A drive unit rocks 3 degrees each way on a 12 mm pin. Two lugs carry the pin's bushes; design the lug.

Measure from the pin's axis. The bracket's steel top, to which the lug is fixed for good, lies 17 mm below; the underside of a fixed plate lies 17 mm above and stays there while the lug rocks. The bush is bought: 18 mm outside, 12 mm long including a 3 mm flange of 24 mm, which faces outward against the neighbouring ear and takes end thrust.

Loads at each lug: up to 820 N across the pin, up or down, and 400 N along it when the vehicle brakes. Both bushes must line up on one pin. We need 300 a year.

The bush has 9 mm of body behind its flange, so I cut the lug from 10 mm S235 plate: the whole body is seated, and nothing has to be built up.

Round the 18 mm bore the eye has a radius of 15 mm. That leaves a 6 mm wall, and 820 N over two walls of 6 x 10 mm is only 7 MPa. Because the eye is concentric with the pin, its 2 mm gap to the plate above stays the same as it rocks.

Braking pushes the lug over sideways: 400 × 17 = 6.8 N m at the foot. I flare the foot at 45 degrees to 52 mm, which brings this down to 8 MPa and gives the weld a good length.

Welding would pull a finished bore out of line. The bush seats are therefore drilled and reamed to H7 after welding, both lugs in one pass.

The part in CadQuery (millimetres):

```python
"""Rocker lug."""

import cadquery as cq

CRADLE_Z = (25, 138)
PIN_Z = 155
EYE_T = 10
EYE_R = 15
PIN_BUSH = (12, 18, 12, 24)

rise = PIN_Z - CRADLE_Z[1]
foot = EYE_R + rise - 6  # half width of the foot

lug = (
    cq.Workplane("XY")
    .moveTo(-foot, -rise)
    .lineTo(foot, -rise)
    .lineTo(foot, 4 - rise)
    .lineTo(EYE_R, -2)
    .lineTo(EYE_R, 0)
    .threePointArc((0, EYE_R), (-EYE_R, 0))
    .lineTo(-EYE_R, -2)
    .lineTo(-foot, 4 - rise)
    .close()
    .extrude(EYE_T)
    .faces(">Z")
    .workplane(origin=(0, 0, 0))
    .hole(PIN_BUSH[1])
)

result = lug
```
